Under a rover's flat deck we need a box for its battery and motor controller. Datum: the deck's underside, the centreline (x to the left), and y rearward from the front pair of deck holes.

The deck has M3 holes at x ±22, y 0 and x ±50, y 107.5. The pack, 96 x 47 x 39 mm and 0.33 kg, is changed from the left; its plug is in that end, and both leads need a loop with 40 mm of slack, clear of the pack's way. A separate hatch closes that side with two M3 screws. The controller, 56 x 34 and 19 high, hangs from the deck at x -12, y 86.5. Four motor leads leave rearward through a 15 mm seal at x -3, 11 mm down. The supply and signal leads go up through a 17 mm hole in the deck at x 34, y 86.5. Frame and shafts allow 46 mm of depth from y 2.5 to 97.5 and 27 elsewhere, between y -14 and 114. Expect rain, spray and 10 g jolts. Five a year.

Two depths, a side door and a pocket for leads make an awkward shape for sheet or a mould, and five a year wouldn't repay a mould. I have it sintered in PA12 with 2.5 mm walls. The deck is its lid.

The front bay is 48 mm wide and 40.5 high, an easy sliding fit for the pack, and open to the left. Its outside is 43 mm deep. Behind it the floor steps up to 24 mm, which still leaves 21.5 for the controller and clears the frame.

The leads hang in a pocket behind the pack's plug end, down at the pack's own level. It opens toward the hatch, so plug and leads swing out of the way. A slot in the floor, 18 mm wide and 30 long, lets a finger draw the pack out.

Tapping screws through the deck bite into four 2.3 mm pilots. The hatch is opened often, so its screws get metal inserts in 4 mm holes. Three 3 mm drains empty bays and pocket.

The model, in CadQuery:

```python
"""Battery box, with y from the rover's front axle and z from the ground: the deck's underside is z = 214, its front pair of holes y = 121.5. Both battery leads hang in a loop in a pocket behind the pack. It opens to the hatch, so plug and leads lie clear of the pack's way."""

import cadquery as cq

TAPPING_PILOT = 2.3
DECK_Z = 214
WALL = 2.5
BAY_HALF, BAY_Y, BAY_LOW, BAY_STEP = 55, (126, 184, 234), 171, 190
BAY_SCREWS = [(s * x, y) for s in (-1, 1) for x, y in ((22, 121.5), (50, 229))]
HATCH_SCREWS = [(121.5, 204), (205, 204)]
POCKET_X, POCKET_END, POCKET_MOUTH = 24, 214, (42, 200)       # the lead pocket behind the pack, and x and y of its mouth behind the hatch
FINGER_SLOT = (30, 18)
MOTOR_GROMMET = (-3, 203)
MOTOR_GROMMET_D = 15
BATTERY = (96, 47, 39)
ESC_AT = (-12, 208)


def block(x, y, z, radius=0):
    """A block between pairs of coordinates, with the upright edges rounded."""
    solid = cq.Workplane("XY", origin=(x[0], y[0], z[0])).box(x[1] - x[0], y[1] - y[0], z[1] - z[0], centered=False)
    return solid.edges("|Z").fillet(radius) if radius else solid


def prism(points, start, end):
    """A side view in y and z, extruded between two x coordinates."""
    return cq.Workplane("YZ", origin=(start, 0, 0)).polyline(points).close().extrude(end - start)


BATTERY_AT = (WALL + 0.5 + BATTERY[0] / 2 - BAY_HALF, BAY_Y[0] + WALL + 0.5 + BATTERY[1] / 2, BAY_LOW + WALL + BATTERY[2] / 2)


def pocket_side(wall):
    """The rear edge of the lead pocket in side view, from below; with a wall, of the room inside it."""
    return [(POCKET_END - 10 - wall / 2, BAY_LOW + wall), (POCKET_END - wall, BAY_STEP - 4 + wall / 3)]


front, step, back = BAY_Y
inner, room_end = BAY_HALF - WALL, front + WALL + 1 + BATTERY[1]

box = (
    prism([(front, DECK_Z + 9), (front, BAY_LOW), (step - 4, BAY_LOW), (step, BAY_STEP), (back, BAY_STEP), (back, DECK_Z + 9)], -BAY_HALF, BAY_HALF)
    .edges("|X").fillet(3)
    .union(block((-BAY_HALF, BAY_HALF), (front - 11, front + 1), (DECK_Z - 16, DECK_Z), 3))
    .union(prism([(room_end, BAY_LOW), *pocket_side(0), (POCKET_END, BAY_STEP + 1), (room_end, BAY_STEP + 1)], POCKET_X, BAY_HALF))
    .cut(block((-60, 60), (100, 250), (DECK_Z, DECK_Z + 10)))
    .cut(block((-inner, BAY_HALF), (front + WALL, room_end), (BAY_LOW + WALL, DECK_Z)))
    .cut(block((-inner + 7, inner - 7), (room_end + WALL, back - WALL), (BAY_STEP + WALL, DECK_Z), 3))
    .cut(prism([(room_end + WALL, BAY_LOW + WALL), *pocket_side(WALL), (POCKET_END - WALL, BAY_STEP + 4), (room_end + WALL, BAY_STEP + 4)], POCKET_X + WALL, inner))
    .cut(block((POCKET_MOUTH[0], BAY_HALF), (room_end - 1, POCKET_MOUTH[1]), (BAY_LOW + WALL, DECK_Z)))
)
box = box.cut(cq.Workplane("XZ", origin=(0, back, 0)).moveTo(*MOTOR_GROMMET).circle(MOTOR_GROMMET_D / 2).extrude(WALL + 1))

# Under the pack's end, so that a finger draws it out; a tongue on the hatch shuts it.
length, wide = FINGER_SLOT
box = box.cut(cq.Workplane("XY", origin=(BAY_HALF, BATTERY_AT[1], BAY_LOW)).slot2D(2 * length, wide).extrude(WALL))

for drain in ((-42, BATTERY_AT[1], BAY_LOW), (-42, ESC_AT[1], BAY_STEP), (POCKET_X + 7, step, BAY_LOW)):
    box = box.cut(cq.Workplane("XY", origin=drain).circle(3 / 2).extrude(WALL))
box = box.cut(cq.Workplane("XY", origin=(0, 0, DECK_Z)).pushPoints(BAY_SCREWS).circle(TAPPING_PILOT / 2).extrude(-8))
box = box.cut(cq.Workplane("YZ", origin=(BAY_HALF, 0, 0)).pushPoints(HATCH_SCREWS).circle(4 / 2).extrude(-6.5))

result = box
```
